Two of a small quadcopter's four rotors turn anticlockwise, seen from above. This is their propeller.

- Datum: the flat top of the motor's housing. A plain steel shaft of 0.8 mm diameter stands 4.2 mm above it. The propeller goes on by hand push and must not touch the housing.
- Each rotor lifts 11 g in hover at about 22,000 rpm. The motor gives 0.5 mN·m there, and 1.1 mN·m at 30,000 rpm at most.
- In flight the nearest other shaft is 70 mm away.
- With the craft folded, the next shaft on the same side is 13 mm away at the same height. The two propellers must then lie side by side, 30° off the line between the shafts.
- Blades strike walls and furniture, and users replace them.
- 400,000 a year.

Blades that hit furniture should bend and spring back, so I choose PP, moulded in one piece with the hub.

The disc is 45 mm, with two blades, since more could not lie side by side when folded. Parked at 30°, the neighbours' centre lines are 13 x sin 30° = 6.5 mm apart, and the blades are 6.3 mm wide at most. Pitch falls from 29° at 6 mm radius to 18° at 18 mm, because the outer blade moves faster through the air. Measured along the shaft, thickness falls from 0.95 to 0.82 mm over the same length; square to the blade that is 0.83 to 0.78 mm.

At 30,000 rpm a blade of about 0.08 g, centred near 12 mm, pulls with some 10 N. Over about 2.5 mm² at the hub that is 4 MPa, which is little for PP.

The hub is 3.2 mm across, with a bore of 0.75 mm for a press fit on the shaft. The bore is 3.6 mm deep, so the shaft's end sets the height and leaves 0.6 mm above the housing.

Without a mark, this propeller is easily taken for the clockwise one, which fits the same shaft. A user who swaps them gets a rotor that pushes down, and the craft flips at take-off. So both blades carry a letter B on top, at 8 mm radius: 1.5 mm high seen from above, and raised 0.1 mm along the shaft. I ask the clockwise propeller's designer for an A of the same size, and the user's guide must show which rotors take which letter.

The model, in CadQuery:

```python
"""Propeller B, which turns anticlockwise. Z = 0 is the underside of its hub, 0.6 mm above the top of the motor's housing."""

import math
import cadquery as cq

PROP_R = 22.5
HUB_D = 3.2
HUB_H = 5.8
HUB_BORE = 0.75
HUB_BORE_DEPTH = 3.6
BLADE_PLAN = [(1, 1.1), (4, 2.05), (8, 2.85), (12, 3.15), (16, 2.9), (19, 2.3), (21.4, 1.35)]  # (radius, half width)
BLADE_ROWS = [(0, 3.5, 37, 1.05), (6, 3.6, 29, 0.95), (12, 3.7, 22, 0.87), (18, 3.8, 18, 0.82), (24, 3.9, 15, 0.78)]  # (radius, height, pitch, thickness)
BLADE_SPAN, BLADE_CAMBER, BLADE_EDGE = 3.6, 0.3, 0.6
LETTER_R, LETTER_RISE = 8, 0.1
LETTER = [(-0.5, -0.75), (0.3, -0.75), (0.55, -0.5), (0.55, -0.15), (0.4, 0), (0.55, 0.15), (0.55, 0.5), (0.3, 0.75), (-0.5, 0.75)]  # the outline of a B
LETTER_EYE, LETTER_EYE_Y = (0.5, 0.37), 0.31  # its two openings


def blade_line(row, hand, share):
    """Three points of a blade's section: its middle line (share 0), its top (1) or its underside (-1)."""
    _, height, pitch, thick = row
    rise = hand * BLADE_SPAN * math.tan(math.radians(pitch))
    edge = height - BLADE_CAMBER + share * BLADE_EDGE / 2
    return [(-BLADE_SPAN, edge - rise), (0, height + share * thick / 2), (BLADE_SPAN, edge + rise)]


def propeller(hand):
    """hand 1 turns anticlockwise seen from above, -1 clockwise."""
    sections = []
    for row in BLADE_ROWS:
        top, under = blade_line(row, hand, 1), blade_line(row, hand, -1)
        section = (
            cq.Workplane("YZ", origin=(row[0], 0, 0))
            .spline(top, parameters=[0, 1, 2])
            .lineTo(*under[2])
            .spline(under[::-1], parameters=[0, 1, 2])
            .close()
        )
        sections.append(section.val())
    rim = [*BLADE_PLAN, (PROP_R, 0), *((r, -w) for r, w in reversed(BLADE_PLAN))]
    plan = cq.Workplane("XY").spline(rim).close().extrude(HUB_H + 2)
    blade = cq.Workplane(obj=cq.Solid.makeLoft(sections)).intersect(plan)

    r = HUB_D / 2
    hub = (
        cq.Workplane("XZ")
        .polyline([(HUB_BORE / 2 + 0.15, 0), (r - 0.25, 0), (r, 2), (r, 4.8), (r - 0.05, HUB_H), (0.5, HUB_H), (0.4, HUB_H - 0.12), (0, HUB_H - 0.12), (0, HUB_BORE_DEPTH), (HUB_BORE / 2, HUB_BORE_DEPTH), (HUB_BORE / 2, 0.25)])
        .close()
        .revolve(360, (0, 0), (0, 1))
        .faces(">Z")
        .edges(cq.selectors.RadiusNthSelector(-1))
        .fillet(0.5)
    )
    return hub.union(blade).union(blade.rotate((0, 0, 0), (0, 0, 1), 180))


def make_propeller_b():
    """A raised letter B on each blade tells it from the clockwise propeller."""
    plain = propeller(1)
    letter = (
        cq.Workplane("XY", origin=(LETTER_R, 0, 0))
        .polyline(LETTER)
        .close()
        .pushPoints([(0, -LETTER_EYE_Y), (0, LETTER_EYE_Y)])
        .rect(*LETTER_EYE)
        .extrude(HUB_H + 2)
    )
    # the lifted blades trim the letters, so their tops follow the twist
    letter = letter.intersect(plain.translate((0, 0, LETTER_RISE)))
    return plain.union(letter).union(letter.rotate((0, 0, 0), (0, 0, 1), 180))


result = make_propeller_b()
```
